A plastic spool that winds a robot's wrist lead must turn with the aluminium wrist body, and this piece joins the two. The wrist body has an H7 bore, 58 mm across, through a wall 5.5 mm thick into the hollow wrist; its outer mouth is the datum. The piece goes in and out through a bearing with a 60 mm bore, which stays in place. A fixed sleeve ends 2.5 mm outside the mouth and must not be touched. The spool enters from outside with a spigot 47.5 mm across and a key 5.5 mm wide and 1.5 mm high. It drags with no more than 2 N m, in a wrist that warms by up to 50 °C. The drive's output screws lie behind the bore and are reached through it, so the piece has to come out again for service and leave the whole bore free. There is no room for screws. 300 a year.

Without screws, the ring has to hold by its fit. It is 0.09 mm larger than the bore, and an estimate gives at least 7 N m, still to be tested. It is made of 6061 because the seat is aluminium too, so the fit stays the same hot or cold. A steel ring would lose 0.000012 × 58 × 50 = 0.035 mm of it in a warm wrist.

The ring goes 5 mm deep and stops on a lip 59.6 mm across, which passes the bearing with 0.2 mm all round. The lip is 1.5 mm high, which leaves 1 mm to the fixed sleeve. A puller draws the ring out for service.

The 48 mm bore takes the spool's spigot with 0.25 mm all round and leaves a 5 mm wall. One keyway, 6 mm wide, is broached right through; its floor lies 26 mm from the axis, 0.75 mm clear of the key. The rest is turned on the bar.

CAD program (build123d, mm):

```python
"""J5 lead guide."""

import math
from typing import NamedTuple
from build123d import *

LEAD = 0.8  # lead-in of seats and spigots
DRILL_POINT = 140
METRIC = {3: (0.5, 2.5, 3.4, 5.5, 2.5), 4: (0.7, 3.3, 4.5, 7, 3), 5: (0.8, 4.2, 5.5, 8.5, 4), 6: (1, 5, 6.6, 10, 5),
          8: (1.25, 6.8, 9, 13, 6), 10: (1.5, 8.5, 11, 16, 8), 12: (1.75, 10.2, 13.5, 18, 10), 16: (2, 14, 17.5, 24, 14)}


def far(y, x=0, z=0):
    return Plane((x, y, z), (1, 0, 0), (0, 1, 0))


class Holes(NamedTuple):
    """A pattern of holes that go into a face. kind: drilled, blind, tapped (blind), tapped through, reamed, seat (H7, with a lead-in) or sunk (flat floor)."""
    face: Plane
    spots: list
    d: float
    depth: float
    kind: str = "drilled"
    fine: float = 0  # the pitch of a fine thread

    @property
    def pitch(self):
        return self.fine or METRIC[self.d][0]

    @property
    def drill(self):
        if self.kind.startswith("tapped"):
            return self.d - self.fine if self.fine else METRIC[self.d][1]
        return self.d - (0.2 if self.d < 13 else 0.5) * (self.kind == "reamed")

    @property
    def drilled(self):
        """Depth of the drill's full diameter."""
        return self.depth + (2 * self.pitch if self.kind == "tapped" else self.kind == "reamed")

    def places(self, lift=0):
        return [self.face.location * Pos(x, y, lift) for x, y in self.spots]

    def section(self):
        r, core, point = self.d / 2, self.drill / 2, self.drill / 2 / math.tan(math.radians(DRILL_POINT / 2))
        mouth = [(0, 0), (r + LEAD, 0), (r, -LEAD)] if self.kind == "seat" else [(0, 0), (r, 0)]
        blind = [(core, -self.depth), (core, -self.drilled), (0, -self.drilled - point)]
        floor = blind if self.kind in ("tapped", "reamed") else blind[2:] if self.kind == "blind" else [(0, -self.depth)]
        return mouth + [(r, -self.depth)] + floor

    def threads(self):
        return [{"male": False, "d": self.d, "pitch": self.pitch, "from": list(a.position), "to": list(b.position)}
                for a, b in zip(self.places(), self.places(-self.depth))]


def seat(face, d, depth):
    return Holes(face, [(0, 0)], d, depth, "seat")


def sunk(face, d, depth, spots=((0, 0),)):
    return Holes(face, list(spots), d, depth, "sunk")


def outline(points, plane=Plane.XY, radius=0):
    """A polygon on a plane, its corners rounded."""
    face = Face(Wire.make_polygon(points))
    face = face if face.normal_at().Z > 0 else -face
    return plane * (face.fillet_2d(radius, face.vertices()) if radius else face)


def half_section(points, plane=Plane.XY):
    """Points (radius, height) beside the plane's normal, to be revolved."""
    return plane * outline(points, Plane.XZ)


THIN_BEARING = (60, 78, 10)  # bore, outside, width of the wrist's bearing; the ring passes its bore
FORK_GAP = 54
BARREL_SIDE = FORK_GAP - 2
J5_BEARING_SEAT = seat(far(BARREL_SIDE), THIN_BEARING[1], THIN_BEARING[2] + 1)
J5_BEARING_WAY = sunk(far(BARREL_SIDE - J5_BEARING_SEAT.depth), 71, 2.5)
J5_GUIDE_SEAT = sunk(J5_BEARING_WAY.face.offset(-J5_BEARING_WAY.depth), 58, 6.5)  # bored H7; the wall is 5.5 thick, and the cut runs out 1 beyond it
J5_GUIDE = (59.6, 1.5, 48)  # its lip across and high, its bore
J5_GUIDE_PRESS = 0.09  # this fit turns the lead spool; the guide is aluminium like its seat, so it holds hot and cold
PRINT_PLAY = 0.5
SPOOL_KEY = (6, 1.5)


def j5_guide_profile():
    """It fills the wrist's way for the J5 output screws, and carries the lead spool; its lip lies on z = 0."""
    lip, high, bore = J5_GUIDE
    r, low = (J5_GUIDE_SEAT.d + J5_GUIDE_PRESS) / 2, 1.5 - J5_GUIDE_SEAT.depth
    return [(bore / 2 + LEAD, low), (r - LEAD, low), (r, low + LEAD), (r, 0), (lip / 2, 0), (lip / 2, high), (bore / 2 + 0.4, high), (bore / 2, high - 0.4),
            (bore / 2, low + LEAD)]


J5_GUIDE_KEYWAY = J5_GUIDE[2] / 2 + SPOOL_KEY[1] + PRINT_PLAY  # its floor from the axis

with BuildPart() as guide:
    revolve(half_section(j5_guide_profile()), Axis.Z)
    Box(J5_GUIDE_KEYWAY, SPOOL_KEY[0], 2 * J5_GUIDE_SEAT.depth, align=(Align.MIN, Align.CENTER, Align.CENTER), mode=Mode.SUBTRACT)

result = guide.part
```
